Three planets of a joint's output stage, 20 mm over the tips and 10 mm wide, turn on 5 mm pins at 14.25 mm radius, and this carrier holds the pins' rear ends. It stands with its front, z = 0, on a hub to which three M4 screws pull it on a 15 mm radius between the planets, reaching z = 8.4; each planet has a 0.2 mm shim at both sides, and the pins end at z = 12.9. A fixed gear of 46.7 mm bore surrounds it, a 10.5 mm sun turns in the middle, and behind it another carrier turns at z = 14.4 with a 13.6 mm hub reaching forward to z = 10.8 and floating 0.3 mm to each side. Each pin carries 0.7 kN rated and 2.1 kN at peak, half of it here, in grease; make 1,000 a year.

Half of each pin's load has to get from the rear disc to the hub, past three planets that leave only narrow gaps. Three wedge-shaped pillars fill those gaps. Their 25° flanks clear the planets' tips by 0.6 mm and leave 1.9 mm of steel beside the M4 threads.

I turn the piece from tempered 42CrMo4 bar, mill the pillars, and ream and tap in one set-up, which keeps the pin holes true to the screws. The pillars are 10.5 mm high: planet, two shims and 0.1 mm of end play.

The disc is 3.4 mm thick and stops 0.5 mm short of the next carrier; its 14.2 mm bore gives that carrier's hub its float. The 4.98 mm pin holes are 2.4 mm deep and end on a floor that stops the pin, with a 3 mm vent for air and a punch. At peak, 1.05 kN on the 1.7 mm of full reamed length gives about 125 MPa.

CAD program (build123d, mm):

```python
"""Output carrier."""

from math import hypot, radians, tan
from build123d import *

LEAD = 0.3  # lead-in chamfer
BREAK = 0.2  # broken edge
PRESS = 0.02  # interference between two made pieces
PITCH = {2: 0.4, 3: 0.5, 4: 0.7}  # ISO metric coarse
DRILL_POINT = 140
MAIN_BEARING = (40, 52, 10)  # 3808-2RS, two rows of balls in angular contact; its seals close the gear room
MAIN_SHOULDER_D = 43.4
CLAMP_GAP = 0.2  # between flange and output hub, so that they clamp the inner ring at any width that it may have
PLANETS = 3
MODULE = 0.5
SECOND_SUN_TEETH = 19
OUTPUT_PLANET_TEETH = 38
OUTPUT_ORBIT = MODULE * (SECOND_SUN_TEETH + OUTPUT_PLANET_TEETH) / 2  # the planets' pins are also the output dowels
OUTPUT_NEEDLES = (5, 8, 10)  # needle cage: pin, bore, planet's width
OUTPUT_PIN_L = 32
OUTPUT_PIN_HOLE = OUTPUT_NEEDLES[0] - PRESS
OUTPUT_VENT_D = 3
PIN_EDGE = 0.5  # their chamfer, which lies in the unreamed end of the hole
SHIM_T, END_PLAY = 0.2, 0.05  # at each side of a planet
PLANET_GAP = SHIM_T + END_PLAY
DOWEL_PROUD = 3.2
FLANGE_RIM, FLANGE_T = 4.5, 7.3
FLANGE_PCD = 30
OUTPUT_JOURNAL_L, OUTPUT_COLLAR = FLANGE_RIM + MAIN_BEARING[2] - FLANGE_T - CLAMP_GAP, 1.4
OUTPUT_HUB_L = OUTPUT_JOURNAL_L + OUTPUT_COLLAR
CARRIER_D, CARRIER_T, CARRIER_BORE = MAIN_SHOULDER_D, 3.4, 14.2
PILLAR_FROM, PILLAR_TIP, PILLAR_FLANK, PILLAR_TAP = 10, 3, 25, (4, 9.5, 11)
CARRIER_FLOOR = OUTPUT_NEEDLES[2] + 2 * PLANET_GAP
CARRIER_H = CARRIER_FLOOR + CARRIER_T
Z_FLANGE = DOWEL_PROUD
Z_OUTPUT_HUB = Z_FLANGE + FLANGE_T + CLAMP_GAP
Z_CARRIER = Z_OUTPUT_HUB + OUTPUT_HUB_L
OUTPUT_PIN_SUNK = OUTPUT_PIN_L - Z_CARRIER - CARRIER_FLOOR


def point_depth(d):
    return d / 2 / tan(radians(DRILL_POINT / 2))


CARRIER_OUTSIDE = [(CARRIER_D, 0, BREAK), (CARRIER_D, CARRIER_H, LEAD)]
CARRIER_INSIDE = [(2 * PILLAR_FROM, 0, BREAK), (2 * PILLAR_FROM, CARRIER_FLOOR), (CARRIER_BORE, CARRIER_FLOOR), (CARRIER_BORE, CARRIER_H, LEAD)]


def chamfered(corners):
    """The (radius, z) points of a profile, with its chamfers cut."""
    points, out = [(c[0] / 2, c[1]) for c in corners], []
    for k, (corner, (r, z)) in enumerate(zip(corners, points)):
        if len(corner) < 3:
            out.append((r, z))
            continue
        for r1, z1 in (points[k - 1], points[(k + 1) % len(points)]):
            share = corner[2] / hypot(r1 - r, z1 - z)
            out.append((r + (r1 - r) * share, z + (z1 - z) * share))
    return out


def half_section(corners):
    """A closed profile in the XZ plane, to be revolved about Z."""
    with BuildSketch(Plane.XZ) as sketch:
        Polygon(*chamfered(corners), align=None)
    return sketch.sketch


def blind_hole(d, depth, drill_d, drilled, lead=LEAD):
    """What a spot drill, a drill and a tap or reamer take out, from z = 0 upward."""
    with BuildPart() as hole:
        revolve(half_section([(0, 0), (d + 2 * lead, 0), (d, lead), (d, depth), (drill_d, depth), (drill_d, drilled), (0, drilled + point_depth(drill_d))]), Axis.Z)
    return hole.part


def tapped_hole(d, depth, drilled):
    return blind_hole(d, depth, d - PITCH[d], drilled, lead=0.1)


def pin_seat(d, depth, vent_d, through):
    """A flat-bottomed hole that stops a pin, from z = 0 upward, with a vent through its floor."""
    drill_d, reamed = round(d - 0.1, 1), depth - PIN_EDGE
    with BuildPart() as seat:
        revolve(half_section([(0, 0), (d + 2 * BREAK, 0), (d, BREAK), (d, reamed), (drill_d, reamed), (drill_d, depth), (vent_d, depth), (vent_d, through), (0, through)]), Axis.Z)
    return seat.part


def wedge(tip_x, tip_w, flank, root_x):
    """Corners of a wedge that is tip_w wide at tip_x and widens toward root_x."""
    root_w = tip_w + 2 * abs(tip_x - root_x) * tan(radians(flank))
    corners = [(root_x, -root_w / 2), (tip_x, -tip_w / 2), (tip_x, tip_w / 2), (root_x, root_w / 2)]
    return corners if tip_x > root_x else corners[::-1]


def pillars():
    """Three wedges between the output planets; the turned blank trims their ends."""
    with BuildSketch() as wedges:
        with PolarLocations(0, PLANETS, 180 / PLANETS):
            Polygon(*wedge(PILLAR_FROM - 1, PILLAR_TIP, PILLAR_FLANK, CARRIER_D / 2 + LEAD), align=None)
    return wedges.sketch


with BuildPart() as carrier:
    revolve(half_section(CARRIER_OUTSIDE + CARRIER_INSIDE[::-1]), Axis.Z)
    with BuildSketch():  # room for the planets between three pillars
        Circle(CARRIER_D)
        add(pillars(), mode=Mode.SUBTRACT)
    extrude(amount=CARRIER_FLOOR, mode=Mode.SUBTRACT)
    with Locations((0, 0, CARRIER_FLOOR)), PolarLocations(OUTPUT_ORBIT, PLANETS):
        add(pin_seat(OUTPUT_PIN_HOLE, OUTPUT_PIN_SUNK, OUTPUT_VENT_D, CARRIER_T), mode=Mode.SUBTRACT)
    with PolarLocations(FLANGE_PCD / 2, PLANETS, 180 / PLANETS):
        add(tapped_hole(*PILLAR_TAP), mode=Mode.SUBTRACT)

result = carrier.part
```
